A soft seal is wanted between a robot cleaner's moving suction nozzle and its dust bin.

Heights are above the floor. The nozzle's mouth is 60 mm wide, from z 20 to z 35, with 3 mm corners. A flat collar at least 2 mm wide surrounds it. The bin's wall stands 4.95 mm in front of the collar, and its inlet is 58 mm wide, from z 24.5 to z 35. Above the inlet the wall carries a ramp 74 mm wide, which rises from nothing at z 39.5 to 1.4 mm at z 45.5. The wall also leans 0.6° toward the seal as it rises, and ends at z 13 in a 1.4 mm chamfer. The bin is pulled upward past the seal.

The nozzle hangs on a hinge 62 mm behind the collar, at z 23. At the bin's wall it moves 2.5 mm down and 6.2 mm up from this position, and the inlet must stay covered. It sinks by its own weight alone, which leaves about 39 N mm at the hinge, so the seal must hardly drag. Inside there are 3,000 Pa of suction, dust and some damp.

The opening round the seal is at least 95 mm wide and reaches up to z 50. 50,000 a year.

Drag decides this piece. At the bin's wall, 67 mm from the hinge, 39 N mm allows 39 / 67 = 0.6 N of friction, so the lip may press with only a few tenths of a newton.

I use one deep fold, its wall about 0.8 mm up to the crest and tapering from 1.2 to 0.7 mm beyond it, compression moulded in very soft EPDM, about 30 Shore A. It is soft enough to strip off the plug that forms the fold. It is 5.8 mm long when free and sits in 4.95 mm, so it is squeezed by 0.85 mm. The contact force is to be tested.

The foot is 2 mm wide, for bonding to the collar. The fold's crest stands 8.4 mm outside the mouth, and the lip comes back to about half of that. Suction then does not lift it off the bin.

The lip's inner edge is 3.4 mm outside the mouth. Raised by 6.2 mm, it still passes about 1.6 mm below the inlet; lowered by 2.5 mm, it clears the top by 0.9 mm.

The nozzle also tilts. Raised, it has turned by about 5.3°, and the upper lip, 16 mm above the hinge, has drawn back by 16 × sin 5.3° + 67 × (1 − cos 5.3°) = 1.8 mm, more than the squeeze. The bin's ramp and lean bring the wall 1.5 mm closer there, so 0.85 − 1.8 + 1.5 = 0.55 mm of squeeze is left. Without the ramp the upper lip would open.

The side lips do open when raised, and here the part as drawn misses the need. At the ramp's foot, z 39.5, the wall has gained only 0.1 mm by its lean. The part of the side lip that stands there is 10 mm above the hinge and has drawn back by 10 × sin 5.3° + 67 × (1 − cos 5.3°) = 1.2 mm. That makes 0.85 − 1.2 + 0.1 = −0.25 mm, a gap on each side. The side lips must reach 0.5 mm further toward the bin at z 33, measured unraised, fading to nothing at z 25 and at the upper lip. This leaves about 0.25 mm of squeeze, and the contact force is to be tested with this lip.

Lowered, the lower lip lies on the bin's chamfer, and only its inner edge still touches, by about 0.1 mm. This is a second weak spot, and leakage in this position is to be tested too. If it leaks, the lower lip must also reach 0.5 mm further toward the bin, which gives its inner edge 0.1 + 0.5 = 0.6 mm of squeeze there, and the contact force must be tested again. It must not move nearer the mouth instead, or suction could lift it.

The part in CadQuery (millimetres):

```python
"""Bellows. One deep fold, 0.8 thick up to its crest, in 30 Shore A rubber; its lip is to lie so lightly on the bin that the nozzle sinks by its own weight.
Here y points up, with y = 0 at 19 above the floor, and z runs from the collar toward the bin.
The lip stands halfway out to the crest, so that suction does not lift it."""

import cadquery as cq

NOZZLE_W = 60
NOZZLE_Z = (1, 16)


def nozzle(z, grow=0):
    height = NOZZLE_Z[1] - NOZZLE_Z[0]
    return (
        cq.Sketch()
        .rect(NOZZLE_W + 2 * grow, height + 2 * grow)
        .vertices()
        .fillet(3 + grow)
        .reset()
        .moved(cq.Location(cq.Vector(0, sum(NOZZLE_Z) / 2, z)))
    )


BELLOWS = [(0, 0, 2), (0.6, 0, 2.1), (3.1, 6.2, 8.4), (4.9, 4.3, 5.6), (5.8, 3.4, 4.4)]  # along it, inside and outside beyond the nozzle

outside = cq.Workplane("XY").placeSketch(*[nozzle(z, outer) for z, _, outer in BELLOWS]).loft(ruled=True)
inside = cq.Workplane("XY").placeSketch(*[nozzle(z, inner) for z, inner, _ in BELLOWS]).loft(ruled=True)

result = outside.cut(inside)
```
